- A rib that holds the shape of a tapering wing tip where the local chord is 284 mm. The section is NACA 4415, thickened evenly from nothing at the nose to 1.6 mm at the trailing edge, with 0.4 mm skins.
- Datum: x forward from the trailing edge, z up from the chord plane.
- It crosses the end of the main spar at x = 234 and two light webs at x = 147 and 190. All three are 1.5 mm thick, and slotted from above down to z = 14.
- The rear spar's front face is at x = 106.75; the rib ends there.
- A bead of resin fills the last 3 mm of the nose.
- Load is light: at 3 g the wing outboard of it lifts about 27 N.
- Mass this far out slows the roll, so keep it low.
- 20 a year, the same for left and right.

Since 27 N asks almost nothing of it, the rib is as thin as the spars it crosses: 1.5 mm aircraft plywood, laser cut.

Its outline follows the skins 0.55 mm inside the wing's surface, which leaves 0.15 mm for glue. The nose is cut off blunt at x = 279.6 to clear the resin bead. The tail end stops 0.25 mm short of the rear spar; the skins join the two.

Three slots, 1.7 mm wide, come up from below to z = 14.1. With the slots in spar and webs they form half-laps, so the rib drops in from above and stands at its station without a jig.

Holes of 20, 24 and 22 mm lie behind and between the slots. They take out nearly a fifth of the wood, and leave almost 7 mm at the narrowest place.

The model, in build123d:

```python
"""Outer tip rib."""

import math
from collections import namedtuple
from build123d import *

ADD = Mode.ADD
CUT = Mode.SUBTRACT
UP, DOWN = 1, -1
Foil = namedtuple("Foil", "chord camber thickness")     # NACA four-digit section
SKIN = 0.4
BEAD = 3
BOND = 0.15                     # glue line
SEAM = 0.1                      # glue line in slots and at butt joints
BARE = SKIN + BOND
EDGE = 0.8                      # half the trailing edge's thickness
THIN_PLY = 1.5
CHORD = 370
WING_FOIL = Foil(CHORD, 0.04, 0.15)     # NACA 4415
MID_SPAN = 1110
TIP_SPAN = 1055
MAIN_SPAR_X = 234
REAR_SPAR_X = 106
SPAR_Z = 14
CAP_WIDTH = 4
TIP_WEB_XS = (147, 190, 280)
TIP_RIBS = (1570, 1840)


def block(x0, x1, y0, y1, z0, z1, mode=ADD, r=0):
    """A box between limits, its upright edges rounded to r."""
    with BuildSketch(Plane.XY.offset(min(z0, z1)), mode=Mode.PRIVATE) as plan:
        with Locations(((x0 + x1) / 2, (y0 + y1) / 2)):
            if r:
                RectangleRounded(abs(x1 - x0), abs(y1 - y0), r)
            else:
                Rectangle(abs(x1 - x0), abs(y1 - y0))
    extrude(plan.sketch, abs(z1 - z0), mode=mode)


def rod(d, start, end, mode=ADD):
    """A cylinder from one point to another."""
    way = Vector(end) - Vector(start)
    with Locations(Plane(start, z_dir=way)):
        Cylinder(d / 2, way.length, align=(Align.CENTER, Align.CENTER, Align.MIN), mode=mode)


def steps(a, b, count):
    return [a + (b - a) * k / count for k in range(count + 1)]


def foil_z(foil, u, side):
    half = 5 * foil.thickness * (0.2969 * u ** 0.5 - 0.126 * u - 0.3516 * u ** 2 + 0.2843 * u ** 3 - 0.1036 * u ** 4)
    mean = foil.camber * (1 - ((u - 0.4) / (0.4 if u < 0.4 else 0.6)) ** 2)
    return foil.chord * (mean + side * half) + side * EDGE * u


def foil_slope(foil, x, side):
    u = 1 - x / foil.chord
    return math.atan2(foil_z(foil, u, side) - foil_z(foil, u + 1e-9, side), 1e-9 * foil.chord)


def foil_points(foil, y, side, inset, back, front=math.inf):
    """One side of a section, from the leading edge or from x = front, to x = back."""
    points = []
    for t in steps(*(math.sqrt(max(1 - x / foil.chord, 0)) for x in (front, back)), 16):
        x = foil.chord * (1 - t * t)
        slope = foil_slope(foil, x, side)
        points.append(Vector(x + side * inset * math.sin(slope), y, foil_z(foil, t * t, side) - side * inset * math.cos(slope)))
    return points


def spline(points, **more):
    return Edge.make_spline(points, parameters=list(range(len(points))), **more)


def section(foil, y, inset=0, back=0):
    """A whole section, cut off square at x = back."""
    points = foil_points(foil, y, DOWN, inset, back)[:0:-1] + foil_points(foil, y, UP, inset, back)
    return Face(Wire([spline(points), Edge.make_line(points[-1], points[0])]))


def tip_foil(y):
    """The section at a station of the outer wing: the leading edge curves back to a straight trailing edge."""
    out = max(y - MID_SPAN, 0) / (TIP_SPAN + 4)
    return WING_FOIL._replace(chord=CHORD * (1 - out * out) ** 0.41)


def rib_blank(foil, thick, back=25, inset=BARE):
    extrude(section(foil, -thick / 2, inset, back), thick, dir=(0, 1, 0))


def blunt_nose(foil):
    """Room for the leading edge's bead."""
    block(foil.chord - BEAD - 1, foil.chord, -9, 9, -30, 30, CUT)


def rib_holes(*holes):
    for x, z, d in holes:
        rod(d, (x, -20, z), (x, 20, z), CUT)


def spar_slots(*spars, caps=True):
    """Half-lap slots from below, and notches for the spar caps."""
    half = THIN_PLY / 2 + SEAM
    for x in spars:
        block(x - half, x + half, -9, 9, -30, SPAR_Z + SEAM, CUT)
    for z0, z1 in ((-30, -1.5), (26.5, 60)) if caps else ():
        block(MAIN_SPAR_X - half - CAP_WIDTH - 2 * BOND, MAIN_SPAR_X + half, -9, 9, z0, z1, CUT)


def ahead_of(spar_x):
    return spar_x + THIN_PLY / 2 + SEAM


y = TIP_RIBS[1]
caps = False

with BuildPart() as part:
    rib_blank(tip_foil(y + THIN_PLY), THIN_PLY, ahead_of(REAR_SPAR_X) + BOND)
    blunt_nose(tip_foil(y + THIN_PLY))
    spar_slots(MAIN_SPAR_X, *TIP_WEB_XS[:2 + caps], caps=caps)
    rib_holes((210, 11, 22), (168, 11, 24), (127, 11, 20))

result = part.part
```
